This part ends a robot's telescopic boom and houses the elbow's worm drive. Datum: where the elbow's axis (Y, to the left) meets the boom's mid-plane; X ahead, Z up.

From behind comes a 60 mm square tube, 55 inside, its axis 20 below the datum. A plug in it pulls on four M6 at y ±15, 8 above and below that axis.

The worm wheel, 98 across, is centred at y −4, its hub from −24 to 9. A 6006 bearing (55 × 13) sits at −37 to −24, with a 36 × 47 × 7 seal outside it. A lid with the second bearing closes the left at y 30, on four M5: at x −54 and 46 with z −46, and at x −30 and 46 with z 91. The worm runs along X at z 63, in 32004 bearings (42 outside) ending at x ±44. Its motor flange, 56 square, seats at x −50. The far bearing must be pressed on against an anvil from the front.

The forearm swings past at y −58, and the flange of the elbow's shaft, 60 across, reaches in to y −50. At the back, a cover over the motor is held by two M3 at y −46, z 32 and 80, and the cable of the elbow's encoder comes in at y 16, z 29.5. Peak torque 230 N m. Rain. 100 a year.

The elbow's torque, the worm's thrust of 230/0.045 = 5.1 kN and the whole forearm's weight meet here, and every gram hangs at the boom's end. One milled block of 6061 holds all the axes true to each other and saves a separate gear case.

The wheel's room, 100 mm across, is cut from the left, where the lid closes it. The 6006 seat is bored on the same axis beyond it. Walls go down to 4 mm ahead of and below the wheel. The worm's bore enters from behind and stops on a shoulder for the far bearing. A 32 mm hole from the front lets the anvil through, and is then plugged.

At the back, a spigot 54.8 mm square fits into the tube, so the four M6 carry pull but no shear. The right face stands at y −52, 6 mm clear of the forearm. Pockets there and behind the lid take out metal that no bearing needs.

The part in CadQuery (millimetres):

```python
"""Head. The axes run as in the brief, but start on the shoulder's axis: the brief's datum is at (730, 0, 20).
LEFT, RIGHT, AFT and AHEAD are the whole robot's ways, and here only name +X, -X, +Y and -Y."""

import math

import cadquery as cq

LEFT = (1, 0, 0)
RIGHT = (-1, 0, 0)
AFT = (0, 1, 0)
AHEAD = (0, -1, 0)
PLUS_X, MINUS_X, PLUS_Y, MINUS_Y = LEFT, RIGHT, AFT, AHEAD
SIDES = (1, -1)
LEAD_IN = 0.5
SEAT_6006 = 54.98
PITCH = {3: 0.5, 4: 0.7, 5: 0.8, 6: 1, 8: 1.25, 10: 1.5}
CORE = {3: 2.5, 4: 3.3, 5: 4.2, 6: 5, 8: 6.8, 10: 8.5}
BEARINGS = {"6001": (12, 28, 8, 17), "7001": (12, 28, 8, 17), "6003": (17, 35, 10, 22.5), "6005": (25, 47, 12, 32), "6006": (30, 55, 13, 38), "6008": (40, 68, 15, 49), "32004": (20, 42, 15, 28)}


def grid(xs, ys, zs):
    return [(x, y, z) for x in xs for y in ys for z in zs]


def both(*values):
    return [s * v for v in values for s in SIDES]


WORM_CENTRES = 63
WORM_BEARING = 29
WORM_HUB = (-13, 20)
WORM_ROOM = 100
WORM_END = WORM_BEARING + BEARINGS["32004"][2]
CASE_HALF = 50
CASE_T = 56
FLANGE_SCREWS = grid(both(21.5), both(21.5), [0])
ROTOR_L = 15
SLIDE = 60
SLIDE_WALL = 2.5
NECK = (616, 658)
SLIDE_IN = SLIDE - 2 * SLIDE_WALL
HEAD_X, HEAD_Z, HEAD_HALF, HEAD_SEAM, HEAD_EDGE, ELBOW = (668, 784), (-34, 118), 52, 30, 3, (730, 20)
HEAD_WHEEL_Y = -4
WORM_PLUG = (32, 7)  # the end cover that shuts the anvil's way to the worm's far bearing
NECK_BOLTS, LID_SCREWS = grid([0], both(15), both(8)), [(676, -26), (776, -26), (700, 111), (776, 111)]
MOTOR_COVER_SCREWS = grid([0], both(46), (52, 100))
ELBOW_FLANGE = (60, 8)


def holes(body, points, out, d, depth, lead_in=0):
    """Holes from points on a face whose outward direction is out."""
    inward = cq.Vector(*out) * -1
    for p in points:
        body = body.cut(cq.Workplane(obj=cq.Solid.makeCylinder(d / 2, depth, cq.Vector(*p), inward)))
        if lead_in:
            body = body.cut(cq.Workplane(obj=cq.Solid.makeCone(d / 2 + lead_in, d / 2, lead_in, cq.Vector(*p), inward)))
    return body


def tapped(body, points, out, m, depth):
    """Blind threads, drilled three pitches deeper."""
    body = holes(body, points, out, m, depth)
    return holes(body, points, out, CORE[m], depth + 3 * PITCH[m])


def pocket(corners, radius, y, depth):
    """An outline, given anticlockwise, whose corners have room for a cutter."""
    turns = [(b[0] - a[0]) * (c[1] - b[1]) - (b[1] - a[1]) * (c[0] - b[0]) for a, b, c in zip([corners[-1], *corners], corners, [*corners[1:], corners[0]])]
    inner = [corner for corner, turn in zip(corners, turns) if turn > 0]
    return (
        cq.Workplane("XZ", origin=(0, y, 0))
        .polyline(corners).close()
        .extrude(depth)
        .edges("|Y")
        .filter(lambda e: any(math.hypot(e.Center().x - x, e.Center().z - z) < 0.01 for x, z in inner))
        .fillet(radius)
    )


HEAD_WORM, HEAD_RECESS = (ELBOW[0] - CASE_HALF, HEAD_WHEEL_Y, ELBOW[1] + WORM_CENTRES), 3
HEAD_HUB = (HEAD_WHEEL_Y - WORM_HUB[1], HEAD_WHEEL_Y - WORM_HUB[0])
HEAD_BEARINGS = (HEAD_HUB[0] - BEARINGS["6006"][2], HEAD_HUB[1] + ROTOR_L)  # each has its shoulder on the outer side
HEAD_CABLE = (HEAD_X[0], 16, 49.5)  # the way of the encoder's cable
HEAD_POCKETS = (  # in the face toward the forearm, with their depths
    (((695, 56), (781, 56), (781, 115), (695, 115)), 23), (((672, -31), (704, -31), (694, -10), (694, 44), (672, 44)), 23),
    (((671, 57), (720, 57), (720, 115), (681, 115), (681, 95), (671, 95)), 16))
HEAD_WELLS, SEAM_POCKET = ((680, -22), (773.5, -23.5)), ((695, 62), (714, 74), (746, 74), (781, 46), (781, 105), (769, 105), (769, 115.5), (707, 115.5), (707, 105), (695, 105))
at_elbow = lambda y: [(ELBOW[0], y, ELBOW[1])]
polar = lambda r, angle: (r * math.cos(math.radians(angle)), r * math.sin(math.radians(angle)))

floor = HEAD_HUB[0] - 1
part = (
    cq.Workplane("XY", origin=(HEAD_X[0], -HEAD_HALF, HEAD_Z[0]))
    .box(HEAD_X[1] - HEAD_X[0], HEAD_SEAM + HEAD_HALF, HEAD_Z[1] - HEAD_Z[0], centered=False)
    .edges("|Y and >X").fillet(HEAD_EDGE)
)
neck = cq.Workplane("YZ", origin=(NECK[1], 0, 0)).rect(SLIDE_IN - 0.2, SLIDE_IN - 0.2).extrude(HEAD_X[0] - NECK[1])
part = part.union(neck)

part = holes(part, at_elbow(HEAD_SEAM), PLUS_Y, WORM_ROOM, HEAD_SEAM - floor)
part = holes(part, at_elbow(floor), PLUS_Y, SEAT_6006, floor - HEAD_BEARINGS[0], LEAD_IN)
part = holes(part, at_elbow(-HEAD_HALF), MINUS_Y, ELBOW_FLANGE[0] + 3, HEAD_RECESS)
part = holes(part, at_elbow(HEAD_RECESS - HEAD_HALF), MINUS_Y, 47, 7, LEAD_IN)
part = holes(part, at_elbow(-HEAD_HALF), MINUS_Y, 44, HEAD_HALF)

case = (
    cq.Workplane("YZ", origin=(HEAD_X[0], *HEAD_WORM[1:]))
    .rect(CASE_T + 2, CASE_T + 2)
    .extrude(HEAD_WORM[0] - HEAD_X[0])
    .edges("|X").fillet(7)
)
part = part.cut(case)
part = holes(part, [HEAD_WORM], MINUS_X, 42, CASE_HALF + WORM_END, LEAD_IN)
part = holes(part, [HEAD_WORM], MINUS_X, 33, CASE_HALF + WORM_END + 1)
part = holes(part, [(HEAD_X[1], *HEAD_WORM[1:])], PLUS_X, WORM_PLUG[0], HEAD_X[1] - ELBOW[0] - WORM_END, LEAD_IN)

part = tapped(part, [(HEAD_WORM[0], HEAD_WORM[1] + p[0], HEAD_WORM[2] + p[1]) for p in FLANGE_SCREWS], MINUS_X, 4, 9)
part = tapped(part, [(NECK[1], y, z) for _, y, z in NECK_BOLTS], MINUS_X, 6, 13)
part = tapped(part, [(HEAD_X[0], y, z) for _, y, z in MOTOR_COVER_SCREWS if y < 0], MINUS_X, 3, 8)
part = tapped(part, [(x, HEAD_SEAM, z) for x, z in LID_SCREWS], PLUS_Y, 5, 10)

for corners, depth in HEAD_POCKETS:
    part = part.cut(pocket(corners, 5.5, -HEAD_HALF, -depth))
part = holes(part, [(x, -HEAD_HALF, z) for x, z in HEAD_WELLS], MINUS_Y, 15, 62)
hollow = (
    cq.Workplane("XZ", origin=(ELBOW[0], -HEAD_HALF, ELBOW[1]))
    .moveTo(*polar(50, 240))
    .threePointArc(polar(50, 316), polar(50, 392))
    .tangentArcPoint(polar(35, 392), relative=False)
    .threePointArc(polar(35, 316), polar(35, 240))
    .tangentArcPoint(polar(50, 240), relative=False)
    .close()
    .extrude(-23)
)
part = part.cut(hollow)
part = part.cut(pocket(SEAM_POCKET, 4.5, HEAD_SEAM, 10))
slot = cq.Workplane("XZ", origin=(734, HEAD_SEAM, 110.6)).rect(48, 9.2).extrude(44).edges("|Y").fillet(4.5)
part = part.cut(slot)
part = holes(part, [HEAD_CABLE], MINUS_X, 6, 26)

result = part
```
